Behind a rover's front plate, a camera looks out through a clear pane. Something has to keep spray (IP65) from passing round the pane into the camera's housing.
- Pane: 44 x 28 mm, 2 mm thick, pressed inwards by a screwed bezel.
- Recess that holds pane and seal: 44.6 x 28.6 mm.
- Ledge at the bottom of the recess: it surrounds an opening of 36 x 22.6 mm on the same centre.
- Gap between pane and ledge with the bezel tight: 2 mm.
- The bezel's window is 35 x 18 mm, and the seal must not show in it.
- The pane is brittle, so the seal must press softly and evenly.
- Quantity: 20 a year.

A soft frame between pane and ledge does the job. Closed-cell foam doesn't soak up water, and it gives enough to spare a brittle pane. It is cut from 3 mm sheet by laser, so there is no die to pay for.

In the 2 mm gap the foam is squeezed by a third, which takes up small differences in the ledge and the pane.

The outside is 44 x 28 mm, the same as the pane, so the gasket drops into the recess with 0.3 mm to spare on each side. The opening is 36 x 22 mm. That leaves bars 4 mm wide at the ends and 3 mm along the long sides, almost wholly backed by the ledge. It is also larger than the 35 x 18 mm window, so no foam shows from the front.

CAD program (build123d, mm):

```python
"""Camera gasket."""

from build123d import *

FOAM = 3
CAMERA_PANE = (44, 28)
CAMERA_CASE = (32, 22, 22)
CAMERA_ROOM = (CAMERA_CASE[0] + 4, CAMERA_CASE[1] + 0.6)
outside = CAMERA_PANE
inside = (CAMERA_ROOM[0], CAMERA_CASE[1])
thick = FOAM
radius = 1.5
holes = ()
d = 0

with BuildPart() as piece:
    with BuildSketch():
        RectangleRounded(*outside, radius)
        if inside:
            RectangleRounded(*inside, 1.5, mode=Mode.SUBTRACT)
        if holes:
            with Locations(*holes):
                Circle(d / 2, mode=Mode.SUBTRACT)
    extrude(amount=thick)

result = piece.part
```
